Staff should be able to lift a tray out of the robot's bay and rinse it. Goods stand on it, up to 10 kg. It should hold half a litre of spilled drink, and a small spill should not wet the bags.

Measure from the bay's floor, midway between the door pivots, with x rearward. The bay's side walls stand at y = ±135 in front and ±129 at the rear, with a 16 mm radius at their feet. The rear wall is at x = 186, with a 6 mm radius at its foot. In front the floor ends in arcs of 164 mm radius about (0, ±34). The doors sweep just 4 mm beyond, and the tray must never slide into them, even when the robot brakes.

Five screw heads, 5.5 mm across and 3 mm high, stand on the floor at (-119, 0), (71, ±100) and (161, ±100).

Every robot gets one: 4,000 a year.

Polypropylene suits a part that is rinsed and knocked about, and the shape needs ribs, so it is injection moulded with a 3 mm wall.

The tray is 232 mm wide and ends at x = 178. At the rear the floor is flat for only 226 mm, but a 4 mm radius under the tray's edge leaves it a flat base 224 mm wide, so it lies flat between the radii at the walls' feet. Its front follows the floor's arcs, 2 mm inside them. A rim 12 mm high holds about 0.6 litres: roughly 73,000 mm² of floor × 9 mm. The sides lean outward by 3° and leave the mould easily.

The screw heads would make a flat tray rock. I put closed dimples over them, 8 mm wide and 3.2 mm deep. They also lock the tray in place: it can slide little more than 1 mm before a dimple meets its screw, so it stays out of the doors.

Eight ribs, 290 mm long, stand as high as the dimples, 3.2 mm. Bags rest on them, above the first 0.2 litres.

The model, in CadQuery:

```python
"""Drip tray. It stands on z = 0; x = 0 lies 46 mm behind the door pivots."""

import math
import cadquery as cq

SIDES = (-1, 1)  # left, right


def pair(x, y):
    return [(x, side * y) for side in SIDES]


HALF_L = 248
WALL = 3
DRAFT = 1
TRAY_TOP = 274
TOP = 846
SHELL_GAP = 2  # seam between the robot's outer shell and the panel below it, whose top is TRAY_TOP
BODY = ((14.8, TRAY_TOP + SHELL_GAP, 0), (41, 834, 36), (125, TOP, 60))
PLATE_T = 5
SHELF_Z = 442
SHELF_TOP = SHELF_Z + PLATE_T
MODULE = 1.5
GEAR_TEETH = 45
PIVOT_X = -46
PIVOT_Y = MODULE * GEAR_TEETH / 2
LEAF_IN = 7
LEAF_R = HALF_L + PIVOT_X - LEAF_IN  # less the body's inset at that height
BAY_PLATE_T = 3
BAY_FOOT = 25
MOUTH_GAP = 4
BAY_FLOOR = SHELF_TOP + BAY_FOOT + BAY_PLATE_T + WALL
BAY_SCREWS = [(-165, 0), *pair(25, 100), *pair(115, 100)]
DRIP_W, DRIP_H, DRIP_BACK, DRIP_WALL, DIMPLE = 232, 12, 132, 3, (8, 3.2)  # it holds 0.6 litres


def inset_at(rows, z):
    (i0, z0, _), (i1, z1, _) = rows[:2]
    return i0 + (i1 - i0) * (z - z0) / (z1 - z0)


def peg(d, length, draft=DRAFT):
    """A drafted round on z = 0, d across at its root."""
    return cq.Solid.makeCone(d / 2, d / 2 - length * math.tan(math.radians(draft)), length)


def inside_doors(radius, back, half_w):
    """The plan of all that stays within radius of the door pivots, or behind them, as far as back and half_w."""
    angle = math.asin((half_w - PIVOT_Y) / radius)

    def on_arc(a, side):
        return (PIVOT_X - radius * math.cos(a), side * (PIVOT_Y + radius * math.sin(a)))

    return (
        cq.Sketch()
        .segment(on_arc(angle, -1), (back, -half_w))
        .segment((back, half_w))
        .segment(on_arc(angle, 1))
        .arc(on_arc(angle / 2, 1), on_arc(0, 1))
        .segment(on_arc(0, -1))
        .arc(on_arc(angle / 2, -1), on_arc(angle, -1))
        .assemble()
    )


MOUTH_R = LEAF_R - inset_at(BODY, BAY_FLOOR - WALL) - WALL - MOUTH_GAP


def dish(wall):
    outline = (
        inside_doors(MOUTH_R - 2 - wall, DRIP_BACK - wall, DRIP_W / 2 - wall)
        .vertices(">Y or <Y")
        .fillet(8 - wall)
        .reset()
    )
    form = (
        cq.Workplane("XY", origin=(0, 0, wall))
        .placeSketch(outline)
        .extrude(DRIP_H - wall, taper=-3 * DRAFT)
        .faces("<Z")
        .edges()
        .fillet(4 - wall)
    )
    # closed dimples sit over the liner's screw heads, and keep the tray from sliding into the doors
    dimple = peg(DIMPLE[0] + 1.6 * wall, DIMPLE[1] + wall, 3 * DRAFT)
    dimples = cq.Workplane("XY").pushPoints(BAY_SCREWS).eachpoint(lambda loc: dimple.moved(loc))
    return form.cut(dimples)


# ribs keep the load out of a spill
ribs = (
    cq.Workplane("XY", origin=(-30, 0, DRIP_WALL))
    .rarray(1, 24, 1, 8)
    .slot2D(290, 1.4)
    .extrude(DIMPLE[1], taper=DRAFT)
)

tray = dish(0).cut(dish(DRIP_WALL)).union(ribs)

result = tray
```
